- Job: keep a painted steel cover from shorting the back of a circuit board if it is pressed in.
- Place: on the cover's inner face, 1.9 mm behind the board. (x from the card's bracket, y above its finger edge, mm.)
- To be shielded: capacitors behind a processor at x 66–122, y 35–91, and solder pins at x 252–262, y 91–107.
- Obstacles: the cover has dimples 8.8 mm wide at its inner face, in rows at y 22 and y 103.8, the last of the upper row at x 244, and one at (258.5, 84).
- Four screw heads, 5.5 mm wide, at x 62 and 126, y 43.4 and 82.4, come within 0.23 mm of the cover. They are grounded.
- Inside a server at up to about 60 °C; UL 94 V-0.
- 200,000 a year.

Paint alone can be scratched through, so a self-adhesive polycarbonate film of V-0 grade goes over it. At 0.25 mm it resists solder points and still leaves 1.65 mm to the board.

One piece covers both areas and what lies between: x 31.5 to 264, y 26.9 to 98.9, with the end by the solder pins raised to y 108.15. A single piece means one placing. Its outline keeps 0.5 mm from the dimples' feet, and steps round the one at (258.5, 84), because film stuck over a slope would lift.

The screw heads leave 0.23 mm, less than the film's thickness, so it has four windows there. They are 7.5 mm square with 3 mm corners, which gives each head 1 mm all round for placing by hand. The outline is flat with rounded corners, as a steel-rule die cuts it.

CAD program (CadQuery, mm):

```python
"""Backplate film."""

import cadquery as cq

LENGTH, TOP, HEIGHT = 267, 111.15, 96.5
MID = TOP - HEIGHT / 2
BACK = -2.6
ROW_LOW, ROW_HIGH = MID - 40.9, MID + 40.9
SHROUD_SCREWS = [(x, row) for row, xs in ((ROW_LOW, (15, 188, 250)), (ROW_HIGH, (8, 188, 244))) for x in xs]
SOCKET_SCREW = (258.5, 84)
CHIP = (94, MID)
POST_X = 32
POST_Y = 19.5
POSTS = [(CHIP[0] + i * POST_X, CHIP[1] + j * POST_Y) for i in (-1, 1) for j in (-1, 1)]
STAGE_OFF = 52.5
FILM_T = 0.25
CLAMP_HEAD_D = 5.5
PLATE_T = 0.7
DIMPLE_D = 5
DIMPLE_H = -BACK - PLATE_T


def film_corners():
    """The film lies between the dimples, behind the chip's capacitors and the socket's pins."""
    left, right, keep = CHIP[0] - STAGE_OFF - 10, LENGTH - 3, DIMPLE_D / 2 + DIMPLE_H + 0.5
    low, high, bay, (x, y) = ROW_LOW + keep, ROW_HIGH - keep, SHROUD_SCREWS[-1][0] + keep, SOCKET_SCREW
    return [(left, low), (x - keep, low), (x - keep, y + keep), (right, y + keep), (right, TOP - 3), (bay, TOP - 3), (bay, high), (left, high)]


def film_windows():
    """Room for the heads of the shoulder screws."""
    half = CLAMP_HEAD_D / 2 + 1
    return cq.Workplane("XY").pushPoints(POSTS).rect(2 * half, 2 * half).extrude(FILM_T).edges("|Z").fillet(3)


film = (
    cq.Workplane("XY")
    .polyline(film_corners())
    .close()
    .extrude(FILM_T)
    .edges("|Z")
    .fillet(1)
    .cut(film_windows())
)

result = film
```
